The far end of a prosthetic hand's finger shaft, ground to 3.94 mm, swings through 44 degrees in a 3 mm aluminium side plate with a 6.0 mm reamed hole, and needs a bearing there. The shaft ends 0.2 mm inside the plate's outer face, with a 0.3 mm chamfer. The index finger's face lies 2 mm inside the plate, and at least 1 mm of that gap must stay free, because another bearing locates the fingers endways. Full grip loads the pivot with about 340 N, and a wrench on the thumb with about 1,000 N; it is greased but sees sweat, and 1,200 are wanted each year.

A hardened shaft that swings slowly under high load suits phosphor bronze, and there is no room for a ball bearing in a 6 mm hole.

The outside is 6.03 mm, pressed in with 0.03 mm. The bore is reamed to 4.00 mm and closes by about 0.02 mm in the plate, which leaves 0.04 mm of running play. Bore and outside are turned in one chucking, so the shaft stays on the plate's hole centre.

An 8 mm flange, 0.6 mm thick, sits on the plate's inner face. It stops the bush when it is pressed home, leaves 1.4 mm free to the index finger and lengthens the bearing from 2.5 to 3.1 mm, as the shaft's full diameter ends 0.5 mm short of the plate's outer face. Full grip then gives 340 / (3.94 × 3.1) = 28 MPa. The wrench gives 82 MPa, which the bronze takes as a rare static load. Small chamfers of 0.15 mm lead it into the hole.

The model, in build123d:

```python
"""Pivot bush."""

from build123d import *

PLATE = 3  # side plates, digits and link
PRESS = 0.03  # interference of a turned piece in a reamed hole
BREAK = 0.15  # lead-in chamfers
SHAFT_D = 4
PIVOT_BUSH_D, PIVOT_FLANGE_D, PIVOT_FLANGE_T = 6, 8, 0.6


def half_section(*points):
    """Half the section of a round piece, (radius, z)."""
    with BuildSketch(Plane.XZ) as sketch:
        Polygon(*points, align=None)
    return sketch.sketch


def flanged_section(bore, outside, length, flange_d, flange_t):
    """A flanged bush; the flange lies under z = 0."""
    return ([(outside / 2 - BREAK, length), (outside / 2, length - BREAK), (outside / 2, 0), (flange_d / 2, 0), (flange_d / 2, -flange_t)],
            [(bore / 2 + BREAK, length), (bore / 2, length - BREAK), (bore / 2, -flange_t)])


def lathe_section(outer, inner=None):
    """Joins the outer and inner line of a turned piece, which both start at the same end."""
    return half_section(*outer, *(inner or [(0, outer[0][1]), (0, outer[-1][1])])[::-1])


PIVOT_BUSH = flanged_section(SHAFT_D, PIVOT_BUSH_D + PRESS, PLATE, PIVOT_FLANGE_D, PIVOT_FLANGE_T)

with BuildPart() as bush:
    revolve(lathe_section(*PIVOT_BUSH), Axis.Z)

result = bush.part
```
